This wall wraps the nose and sides of a driverless truck's chassis, 300 a year. Take y back from the nose, x from the centreline and z from the floor. A horizontal drive plate is welded inside, its top at z = 315; a cross wall 804 mm wide closes the back at y = 342 to 350, and the sides run on beside the mast to y = 450. A bumper surrounds it, with inner faces at x = ±464 and y = -29. At each front corner a scanner faces out at 45°, on M5 screws at (±347, 43, 81) and (±329, 25, 81); its lead's M12 plug passes at (±374, 70, 78). A charging block sits on the left at y = 157, z = 225, on four M6 screws 70 x 110 mm apart, with a 27 mm spigot. The nose is jacked at y = 220, with 2.9 kN a side on pads welded inside.

One strip can form nose, corners and sides, because the back is open and the cross wall closes it. I laser-cut it from 6 mm S235 and bend it four times, at an outer radius of 20 mm, with a very slight crown of 3,900 mm radius across the front.

The sides stand at ±408 mm, which puts their inner faces on the 804 mm cross wall. The corners are cut at 45° over 92 mm, so the scanners get flat faces that already point the right way.

The strip runs from z = 58 to 315, flush with the drive plate's top. All holes are cut in the flat: 25 mm for each scanner's plug, 28 mm for the charging spigot, and core holes for M5 and M6, which find 6 mm of thread. A notch 80 mm long and 6 mm high in each lower edge marks the jacking place and keeps the jack's toe from sliding along.

The part in CadQuery (millimetres):

```python
"""Skirt."""

import math
import cadquery as cq

SIDES = (-1, 1)
BODY_HALF, FRONT_HALF, CORNER_Y, CROWN, CROWN_R = 408, 316, 104, 12, 3900
SKIRT_T, SKIRT_LOW, SKIRT_TOP, SKIRT_R = 6, 58, 315, 20
JACK_Y = 220
JACK_L = 80
JACK_NOTCH = 6
MAST_Y = 400
RAIL_D = 100
MAST_BACK = MAST_Y + RAIL_D / 2
SCANNER_ALONG = -48
MOUNT_Z = 81
MOUNT_HOLES = [(-38, 0), (-64, 0)]
SCANNER_LEAD_Z = 78
CHARGER_Y = 157
CHARGER_Z = 225
CHARGER_W = 90
CHARGER_H = 130
CABLE_HOLE = 25


def outline(points, radii):
    """A polygon with a radius at each corner."""
    shape = cq.Sketch().polygon(points + points[:1])
    for p, r in zip(points, radii):
        if r:
            shape = shape.reset().vertices(cq.selectors.NearestToPointSelector((*p, 0))).fillet(r)
    return shape.reset()


def beside(points, radii, gap):
    """The open line that runs gap to the left of another, and its radii."""
    ways = [(cq.Vector(b) - cq.Vector(a)).normalized() for a, b in zip(points, points[1:])]
    turns = list(zip(ways[:1] + ways, ways + ways[-1:]))
    moved = [cq.Vector(p) + cq.Vector(0, 0, 1).cross(a + b) * (gap / (1 + a.dot(b))) for p, (a, b) in zip(points, turns)]
    return [(p.x, p.y) for p in moved], [r and r - math.copysign(1, a.cross(b).z) * gap for r, (a, b) in zip(radii, turns)]


def folded(points, radii, t):
    """The section of a bent sheet: one face follows the points, the metal lies to their left."""
    inner, inner_radii = beside(points, radii, t)
    return outline(points + inner[::-1], radii + inner_radii[::-1])


def skirt_line(back):
    half = [(FRONT_HALF, CROWN), (BODY_HALF, CORNER_Y), (BODY_HALF, back)]
    return [(-x, y) for x, y in half[::-1]] + [(0, -CROWN)] + half, [0, SKIRT_R, SKIRT_R, CROWN_R, SKIRT_R, SKIRT_R, 0]


def corner_plane(s, z):
    """The chamfered corner of the body: x along it, y upward on the right side, z outward."""
    return cq.Plane((s * BODY_HALF, CORNER_Y, z), (s, 1, 0), (s, -1, 0))


CHARGER_HOLES = [(y * (CHARGER_W / 2 - 10), z * (CHARGER_H / 2 - 10)) for y in SIDES for z in SIDES]

skirt = (
    cq.Workplane("XY", origin=(0, 0, SKIRT_LOW))
    .placeSketch(folded(*skirt_line(MAST_BACK), SKIRT_T))
    .extrude(SKIRT_TOP - SKIRT_LOW)
)

for s in SIDES:
    skirt = (
        skirt.copyWorkplane(cq.Workplane(corner_plane(s, SCANNER_LEAD_Z)))
        .pushPoints([(SCANNER_ALONG, 0)])
        .circle(CABLE_HOLE / 2)
        .cutBlind(-SKIRT_T)  # the scanner's lead passes with its M12 plug
        .copyWorkplane(cq.Workplane(corner_plane(s, MOUNT_Z)))
        .pushPoints([(SCANNER_ALONG + x, y) for x, y in MOUNT_HOLES])
        .circle(5 / 2)
        .cutBlind(-SKIRT_T)
    )

# a notch under each jack pad marks the place and keeps the jack's toe there
notch = (
    cq.Workplane("XY", origin=(0, JACK_Y, SKIRT_LOW))
    .box(2 * BODY_HALF, JACK_L, 2 * JACK_NOTCH)
    .edges("|X")
    .fillet(3)
)
skirt = skirt.cut(notch)

skirt = (
    skirt.copyWorkplane(cq.Workplane("YZ", origin=(-BODY_HALF, CHARGER_Y, CHARGER_Z)))
    .pushPoints(CHARGER_HOLES)
    .circle(6 / 2)
    .cutBlind(SKIRT_T)
    .pushPoints([(0, 0)])
    .circle(28 / 2)
    .cutBlind(SKIRT_T)  # the charging block's spigot
)

result = skirt
```
